This is a light blue badge on the chest of a white toy dog, held where the two trunk shells meet.

Take as datum the front faces of two stops inside the shells, one each side, starting 7 mm from the middle.

- The opening in the chest is round-ended, 41.3 mm wide and 14.5 mm high, growing to 15.0 at the seam, half in each shell.
- The shells' outer surface lies 7.5 mm ahead of the stops at the middle and about 3 mm ahead at the opening's ends. Walls are 1 mm.
- The badge is laid in one shell and trapped by the other.
- Small fingers will pick at its edge; it must give them no grip and must not come out.
- It should look raised and softly domed, in a colour that lasts.
- Yearly need: 200,000.

Blue ABS, injection moulded, gives the colour without paint. The plate is a round-ended shape of 41 x 14.2 mm, which leaves about 0.2 mm at the opening's ends and 0.5 mm at the seam.

Its face is part of a sphere of 48 mm radius, standing nearly 2 mm proud of the chest. The front edge is rounded to 1.3 mm, so a fingernail slides off. Behind the face it is hollow with 1.0 mm walls, since a solid plate would sink and cool slowly.

Two upright lugs, 9 mm each side of the middle, stand 1.8 mm beyond the upper and lower edges. They lie behind the shells' walls and stop the plate from coming forward. The rim ends 0.3 mm ahead of the stops, which keep it from being pushed in. Closing the trunk is the only fastening.

CAD program (build123d, mm):

```python
"""Chest plate, drawn where it sits in the dog.

x points to the dog's left, y to its rear and z up. The shells meet at x = 0, the front faces of the stops lie at y = -27,
and the middle of the opening is at z = 50.3.
"""

import functools
import math
from build123d import *

AXIS_Z = 53
WALL = 1.0
DRAFT = 0.6
ROOT = WALL / 2
TRUNK = [
    (-34.5, 3, 50.5, 56, 2, 2), (-33.7, 10, 45, 62, 2.1, 2.1), (-31, 18.5, 39, 69, 2.2, 2.2), (-26.5, 25.5, 33.5, 75, 2.3, 2.4),
    (-19.5, 31, 28, 80.5, 2.4, 2.6), (-10, 34, 24.5, 85, 2.5, 2.8), (1, 35, 23.5, 87.3, 2.6, 3), (12, 33.5, 25.3, 86.8, 2.6, 3),
    (22, 30, 28, 84.5, 2.6, 2.9), (31, 27.5, 29.7, 81, 2.8, 2.8), (40, 29.5, 30, 79.7, 3, 2.8), (50, 33, 28, 82.3, 2.9, 3),
    (61, 34.5, 25.4, 84.5, 2.8, 3.2), (72, 34, 25, 84, 2.7, 3), (81, 31.5, 27.5, 80.5, 2.5, 2.8), (87.5, 26, 32, 73.5, 2.4, 2.5),
    (91.8, 18, 38.5, 66, 2.2, 2.2), (93.9, 10, 45, 59.5, 2.1, 2.1), (94.5, 3, 50.3, 55, 2, 2)]
PLATE_Z, PLATE_SIZE, PLATE_FRONT, PLATE_CROWN, PLATE_BACK, PLATE_LUG_X = 50.3, (41, 14.2), -36.4, 48, -27.3, 9
PLATE = Plane((0, PLATE_BACK, PLATE_Z), (1, 0, 0), (0, -1, 0))


def polar(at, length, degrees):
    return at[0] + length * math.cos(math.radians(degrees)), at[1] + length * math.sin(math.radians(degrees))


def lofted(rings, depth, axis):
    """A smooth solid through rings of points, or the one that lies depth under its surface."""
    last, count, wires, steps = len(rings) - 1, len(rings[0]), [], [0]
    for k in range(count):
        steps.append(steps[-1] + (rings[last // 2][(k + 1) % count] - rings[last // 2][k]).length)
    for i, ring in enumerate(rings):
        along = [(rings[min(i + 1, last)][k] - p).normalized() if i < last else Vector() for k, p in enumerate(ring)]
        along = [a + (p - rings[i - 1][k]).normalized() if i else a for (k, p), a in zip(enumerate(ring), along)]
        around = [(ring[(k + 1) % count] - p).normalized() + (p - ring[k - 1]).normalized() for k, p in enumerate(ring)]
        points = [p - t.cross(a).normalized() * depth for p, t, a in zip(ring, around, along)]
        if i in (0, last):
            level = sum(p.dot(axis) for p in points) / count
            points = [p + axis * (level - p.dot(axis)) for p in points]
        wires.append(Wire([Edge.make_spline(points, periodic=True, parameters=steps)]))
    return Solid.make_loft(wires)


@functools.cache
def trunk(depth=0):
    rings = []
    for y, half, belly, back, above, below in TRUNK:
        ring = []
        for k in range(24):
            c, s = polar((0, 0), 1, 187.5 - 15 * k)
            n, rise = (above, back - AXIS_Z) if s > 0 else (below, AXIS_Z - belly)
            r = (abs(c) ** n + abs(s) ** n) ** (-1 / n)
            ring.append(Vector(half * r * c, y, AXIS_Z + rise * r * s))
        rings.append(ring)
    return lofted(rings, depth, Vector(0, 1, 0))


def shell(outside, inside):
    with BuildPart() as moulding:
        add(outside)
        add(inside, mode=Mode.SUBTRACT)
    return moulding.part


def plate_crown(depth):
    with BuildPart() as crown:
        with Locations((0, PLATE_FRONT + PLATE_CROWN, PLATE_Z + 2)):
            Sphere(PLATE_CROWN - depth, rotation=(0, 0, 90))
    return crown.part


def chest_plate_halves():
    long, high = PLATE_SIZE
    with BuildPart() as outside:
        with BuildSketch(PLATE):
            SlotOverall(long, high)
        extrude(amount=12, taper=DRAFT)
        add(plate_crown(0), mode=Mode.INTERSECT)
        fillet(outside.faces().filter_by(GeomType.SPHERE).edges(), 1.3)
        for x in (PLATE_LUG_X, -PLATE_LUG_X):  # lugs behind the shells' edges
            with BuildSketch(PLATE):
                with Locations((x, 0)):
                    Rectangle(WALL + 0.2, high + 3.6)
            add(extrude(amount=12, taper=DRAFT, mode=Mode.PRIVATE) & trunk(WALL + 0.1))
    with BuildPart() as inside:
        with BuildSketch(PLATE.offset(-1)):
            SlotOverall(long - 2 * WALL, high - 2 * WALL)
        extrude(amount=13, taper=DRAFT)
        add(plate_crown(WALL), mode=Mode.INTERSECT)
        fillet(inside.faces().filter_by(GeomType.SPHERE).edges(), ROOT)
    return outside.part, inside.part


result = shell(*chest_plate_halves())
```
